- Large bevel gear of a belt sander's right-angle drive: 21,000 rpm at the motor becomes 3200 at the spindle.
- Datum: the point where the two axes cross at 90 degrees. Depths are below it, along the spindle.
- Pinion: 7 teeth, module 1.25 at the outer end, 23 degree pressure angle, 30 degree left-hand spiral, profile shift +0.32, teeth 7.5 mm long.
- Spindle: 12 mm, with a 4 x 4 x 10 mm key centred at 14, standing 1.5 mm proud.
- Ball bearing's inner ring below at 22.5; circlip above at 6.5.
- Lock pin: 6 mm tip with a 0.5 mm chamfer, 15.2 mm from the axis, resting at 5.5 and pushed down to 9.5.
- Room: 60 mm across down to 14.5, 27 mm across below 19.5.
- Torque 2.5 N m running; 20 N m against the lock pin.
- Runs in grease. 4,000 a year, in a plant without a gear-cutting line.

21,000/3200 x 7 gives 46 teeth. With no line to cut them, I press the gear from steel powder with its teeth in the upper punch. At this ratio the toothed face is almost flat, so the punch can leave the spiral teeth. Keyway and lock holes run along the pressing direction too. After sintering the gear is hardened, then ground in the bore and on the hub's face, which set its position.

The teeth have a right-hand spiral, a shift of -0.32 to suit the pinion, and 0.18 mm of backlash. More than 4.5 mm of metal lies under their roots.

A 21 mm hub reaches down to the bearing, so the gear is located over 16 mm of spindle.

Three 6.5 mm holes take the lock pin, so one comes round every 120 degrees. The pin bears over 2.5 mm. At 20 N m it pushes with 20/0.0152 = 1.3 kN, or 1300/(6 x 2.5) = 87 MPa on the hole's side.

The model, in CadQuery:

```python
"""Crown gear."""

import math
import cadquery as cq

B6201 = (12, 32, 10)
MAIN_BEARING_Z = -32.5
MODULE, CROWN_TEETH, PINION_TEETH, FACE_WIDTH, BACKLASH = 1.25, 46, 7, 7.5, 0.18
PRESSURE, SPIRAL, ADDENDUM, DEDENDUM, SHIFT = 23, 30, 0.85, 1.15, 0.32  # heights in modules
CROWN_BOTTOM, CROWN_BACK, CROWN_TOP = MAIN_BEARING_Z + B6201[2], -11, -6.5
KEY_W = 4
KEYWAY_HUB = 7.8
LOCK_Y = 15.2
LOCK_HOLE = 6.5
SIDES = (-1, 1)


def turned(p, angle):
    """The vector turned about z by an angle in degrees."""
    c, s = math.cos(math.radians(angle)), math.sin(math.radians(angle))
    return cq.Vector(p.x * c - p.y * s, p.x * s + p.y * c, p.z)


def bevel_point(teeth, height, toe=False):
    """Radius and z of a point above the pitch cone, at the teeth's heel or toe; the cone's apex is the origin."""
    mate = CROWN_TEETH + PINION_TEETH - teeth
    slant = math.hypot(teeth, mate)
    share = 1 - toe * FACE_WIDTH / (MODULE * slant / 2)
    return share * (MODULE * teeth / 2 + height * mate / slant), share * (height * teeth / slant - MODULE * mate / 2)


def bevel_gaps(teeth, shift, spiral, backlash=0):
    """Tooth gaps: spherical involutes that run toward the apex along a logarithmic spiral."""
    mate, pressure = CROWN_TEETH + PINION_TEETH - teeth, math.radians(PRESSURE)
    cone, pitch = MODULE * math.hypot(teeth, mate) / 2, math.atan(teeth / mate)
    base = math.asin(math.sin(pitch) * math.cos(pressure))
    twist = math.degrees(math.tan(math.radians(spiral)) / math.sin(pitch))
    ray = cq.Vector(teeth, 0, -mate).normalized()

    def involute(angle):
        roll = math.acos(min(1, math.cos(angle) / math.cos(base)))
        return roll / math.sin(base) - math.atan(math.tan(roll) / math.sin(base))

    def flank(height, s):
        """A point of flank s at the heel, carried along its spiral into the plane square to the pitch ray."""
        rise = (height + shift) * MODULE / cone
        half = (math.pi / 2 - 2 * shift * math.tan(pressure) + backlash / MODULE) / teeth + involute(pitch + rise) - involute(pitch)
        p = turned(cq.Vector(math.sin(pitch + rise), 0, -math.cos(pitch + rise)) * cone, s * math.degrees(half))
        for _ in range(12):
            share = cone / p.dot(ray)
            p = turned(p * share, twist * math.log(share))
        return p

    a, b = [
        cq.Edge.makeSpline([flank(ADDENDUM * k, s) for k in (-1, -0.7, -0.45, -0.1, 0.25, 0.65, 1.04)])
        for s in SIDES
    ]
    root, top = flank(-DEDENDUM, 0), flank(2 * ADDENDUM, 0)
    heel = cq.Wire.assembleEdges([
        cq.Edge.makeThreePointArc(a.startPoint(), root, b.startPoint()),
        b,
        cq.Edge.makeLine(b.endPoint(), top),
        cq.Edge.makeLine(top, a.endPoint()),
        a,
    ])
    origin, axis = cq.Vector(0, 0, 0), cq.Vector(0, 0, 1)
    cutter = cq.Solid.makeLoft(
        [heel.scale(k / 20).rotate(origin, axis, twist * math.log(k / 20)) for k in range(14, 22)]
    )
    return cq.Workplane().newObject([cutter.rotate(origin, axis, 360 * k / teeth) for k in range(teeth)])


tip, bore = (ADDENDUM - SHIFT) * MODULE, B6201[0] / 2
heel, toe = bevel_point(CROWN_TEETH, tip), bevel_point(CROWN_TEETH, tip, toe=True)

crown_blank = (
    cq.Workplane("XZ")
    .moveTo(bore, CROWN_BOTTOM)
    .lineTo(10.5, CROWN_BOTTOM)
    .lineTo(10.5, CROWN_BACK - 0.8)
    .tangentArcPoint((0.8, 0.8))
    .lineTo(29.4, CROWN_BACK)
    .lineTo(29.4, -7)
    .lineTo(29.15, -7)
    .lineTo(*heel)
    .lineTo(*toe)
    .lineTo(toe[0] - 0.5, CROWN_TOP)
    .lineTo(bore, CROWN_TOP)
    .close()
    .revolve(360, (0, 0, 0), (0, 1, 0))
)

# The keyway and the three holes for the spindle lock.
keyway = (
    cq.Workplane("XY")
    .box(KEYWAY_HUB, KEY_W, 100)
    .edges("|Z")
    .fillet(0.25)
    .translate((KEYWAY_HUB / 2, 0, 0))
)
lock_holes = cq.Workplane("XY").polarArray(LOCK_Y, 90, 360, 3).circle(LOCK_HOLE / 2).extrude(50, both=True)

result = (
    crown_blank
    .cut(keyway)
    .cut(lock_holes)
    .cut(bevel_gaps(CROWN_TEETH, -SHIFT, -SPIRAL, BACKLASH))
)
```
